The rear member of an armchair's seat frame, 520 × 450 mm outside and 32 mm thick. Positions are from mid-length, the outer edge and the underside.

- Side rails, 90 mm wide, meet it at 45 degrees and will be cut to suit its joints. They close on from the ends.
- Leg necks, 29 mm square, pass through at 217 mm either side, 43 from the edge, half in each rail.
- A loose seat panel has an edge tongue 6 thick and 8 long, its underside 14 up. It moves 3 mm a year.
- Two batten tenons, 45 wide, 7 thick and 20 long, enter at 65 either side, 7 to 14 up, with 325 N each.
- The back splat's tenon, 98 × 10 × 22 deep, enters from above, 28 from the edge.
- An apron's tongue, 6 thick and 8 high, enters from below, 41 from the edge, and slides in lengthwise.
- Indoors; 200 needed yearly.

Six kinds of neighbour meet in this rail, so the work is to keep their rooms apart. It is a planed walnut strip, 90 × 32 mm, mitred, moulded and mortised on the router. The router leaves round corners in the batten mortises, and these are squared with a chisel, because the battens' tenons have square edges.

The panel groove is 10.5 mm deep, which leaves 2.5 mm beyond the tongue for swelling. Between that groove and the leg's neck there are 22 mm of wood, and there I put the frame tenon. It is 13 mm thick and ends 250 mm from the middle, so the side rail keeps a closed wall outside it. A triangular tongue outside the neck holds the mitre's point level.

The splat's socket is 22.5 mm deep and leaves 9.5 mm of floor. The apron groove lies nearly 5 mm to one side of it. The socket is about 3 mm longer than the tenon at each end, where its corners keep the cutter's radius. The outer edge is stepped, and the inner edge goes down to the panel in three small beads.

CAD program (OpenSCAD, mm):

```openscad
// Rear rail. The origin is the middle of the seat frame, at its underside; the rail's outer edge lies at y = -225.

$fn = 96;

EPS = 0.01;  // overlap of cutters and joined parts
PLAY = 0.1;  // glue line on each side of a tenon
SLIDE = 0.2;  // half the play where the seat panel slides
SPARE = 0.5;  // room for glue at the bottom of a mortise
LEAD = 1.5;  // radius at a tenon's tip, which leads it in
TENON = 10;  // thickness of the splat's tenon
TONGUE = 6;  // thickness on aprons and panel
TONGUE_L = 8;  // length on aprons and panel
CUTTER_R = 3;  // radius in routed corners and their reliefs
EASE = 2;  // radius of eased edges
SEAT_W = 520;
SEAT_D = 450;
RAIL_T = 32;
RAIL_W = 90;
INNER_X = SEAT_W / 2 - RAIL_W;
INNER_Y = SEAT_D / 2 - RAIL_W;
// set-back under the outer edge
STEP_W = 6;
STEP_H = 7;
STEP_R = 5;
// steps down the inner edge
BEAD_W = 3;
BEAD_H = 4;
BEADS = 3;
PANEL_TOP = RAIL_T - BEADS * BEAD_H;
PANEL_ROOM = 2.5;
GROOVE = TONGUE_L + PANEL_ROOM;
FRAME_TENON = 13;  // thickness of the long rails' tenons
FRAME_TENON_X = 250;  // where they end
BATTEN_X = 65;
BATTEN_W = 45;
BATTEN_TENON = 7;
BATTEN_TENON_L = 20;
LEG_W = 38;
LEG_D = 36;
LEG_X = 220;
LEG_Y = 184;
LEG_IN_X = LEG_X - LEG_W / 2;
LEG_IN_Y = LEG_Y - LEG_D / 2;
POST_W = 32;
POST_X = LEG_IN_X + POST_W / 2;
POST_Y = LEG_IN_Y + POST_W / 2;
NECK = 29;
SPLAT_T = 14;
SPLAT_Y = 199;
// the splat's tenon in the rear rail, flush with its front
SPLAT_FOOT = 22;
SPLAT_TENON_W = 98;

// Points on an arc about c, from angle a to angle b.
function arc(c, r, a, b, steps = $fn / 4) =
    [for (i = [0:steps]) let (t = a + (b - a) * i / steps) c + r * [cos(t), sin(t)]];

// A box between pairs of coordinates.
module slab(x, y, z) {
    translate([x[0], y[0], z[0]])
        cube([x[1] - x[0], y[1] - y[0], z[1] - z[0]]);
}

// The children and their mirror image on the left.
module both_sides() {
    children();
    mirror([1, 0, 0]) children();
}

// A seat rail's moulded and grooved strip, along x, with its outer edge at y = -out.
module rail_strip(length, out) {
    beads = [
        for (k = [0:BEADS - 1])
            let (y = RAIL_W - BEAD_W * (BEADS - 1 - k), z = RAIL_T - BEAD_H * k)
            each concat(
                arc([y - EASE, z - EASE], EASE, 90, 0),
                k < BEADS - 1 ? [[y, z - BEAD_H]] : []
            )
    ];
    corners = concat(
        arc([EASE, RAIL_T - EASE], EASE, 180, 90),
        beads,
        [[RAIL_W, 0], [STEP_W, 0], [STEP_W, STEP_H]],
        arc([STEP_R, STEP_H + STEP_R], STEP_R, 270, 180)
    );
    difference() {
        translate([0, -out, 0])
            rotate([90, 0, 90])
                linear_extrude(length, center = true)
                    polygon(corners);
        // the panel lies on its floor
        slab([-length, length], [RAIL_W - out - GROOVE, 0], [PANEL_TOP - TONGUE, PANEL_TOP + 2 * SLIDE]);
    }
}

// The hole for a right leg's neck, half in each rail; the shoulders cover the reliefs in its corners.
module leg_room() {
    relief = (NECK / 2 + 2 * PLAY) - CUTTER_R / sqrt(2);
    translate([POST_X, -POST_Y, -EPS])
        linear_extrude(RAIL_T + 2 * EPS) {
            square(NECK + 2 * PLAY, center = true);
            for (x = [-relief, relief], y = [-relief, relief])
                translate([x, y]) circle(CUTTER_R);
        }
}

// The long tenon between panel groove and leg, rooted in the rail.
module frame_tenon() {
    near = INNER_Y + GROOVE;
    far = POST_Y - NECK / 2 - PLAY;
    translate([0, -near, RAIL_T / 2])
        rotate([90, 0, 0])
            linear_extrude(far - near)
                hull() {
                    translate([INNER_X, -FRAME_TENON / 2])
                        square([FRAME_TENON_X - LEAD - INNER_X, FRAME_TENON]);
                    for (side = [-1, 1])
                        translate([FRAME_TENON_X - LEAD, side * (FRAME_TENON / 2 - LEAD)])
                            circle(LEAD);
                }
}

// The seat frame's side of the mitres, a little proud of the strip's faces.
module mitred() {
    translate([0, 0, -EPS])
        linear_extrude(RAIL_T + 2 * EPS)
            polygon([
                [-INNER_X + EPS, -INNER_Y + EPS],
                [-SEAT_W / 2 - EPS, -SEAT_D / 2 - EPS],
                [SEAT_W / 2 + EPS, -SEAT_D / 2 - EPS],
                [INNER_X - EPS, -INNER_Y + EPS]
            ]);
}

// A long rail with room for the legs.
module long_rail() {
    x = POST_X + NECK / 2 + PLAY;
    y = POST_Y + NECK / 2 + PLAY;
    batten_z = PANEL_TOP - TONGUE - BATTEN_TENON / 2;
    difference() {
        union() {
            intersection() {
                rail_strip(SEAT_W + 2 * EPS, SEAT_D / 2);
                mitred();
            }
            both_sides() {
                frame_tenon();
                // a triangular tongue keeps the mitre's point level; the block's other half lies in the rail
                slab(
                    [x, FRAME_TENON_X],
                    [x - y - FRAME_TENON_X - EPS, -y],
                    [(RAIL_T - FRAME_TENON) / 2, (RAIL_T + FRAME_TENON) / 2]
                );
            }
        }
        both_sides() {
            leg_room();
            // batten mortise
            slab(
                [BATTEN_X - BATTEN_W / 2 - PLAY, BATTEN_X + BATTEN_W / 2 + PLAY],
                [-INNER_Y - BATTEN_TENON_L - SPARE, -INNER_Y + EPS],
                [batten_z - BATTEN_TENON / 2 - PLAY, batten_z + BATTEN_TENON / 2 + PLAY]
            );
        }
        // groove for the apron
        slab(
            [-POST_X - PLAY, POST_X + PLAY],
            [-LEG_Y - TONGUE / 2 - PLAY, -LEG_Y + TONGUE / 2 + PLAY],
            [-EPS, TONGUE_L + SPARE]
        );
    }
}

module splat_socket() {
    translate([0, (SPLAT_T - TENON) / 2 - SPLAT_Y, RAIL_T - SPLAT_FOOT - SPARE])
        linear_extrude(SPLAT_FOOT + SPARE + EPS)
            offset(r = CUTTER_R)
                square([SPLAT_TENON_W + 2 * PLAY, TENON + 2 * PLAY - 2 * CUTTER_R], center = true);
}

difference() {
    long_rail();
    splat_socket();
}
```
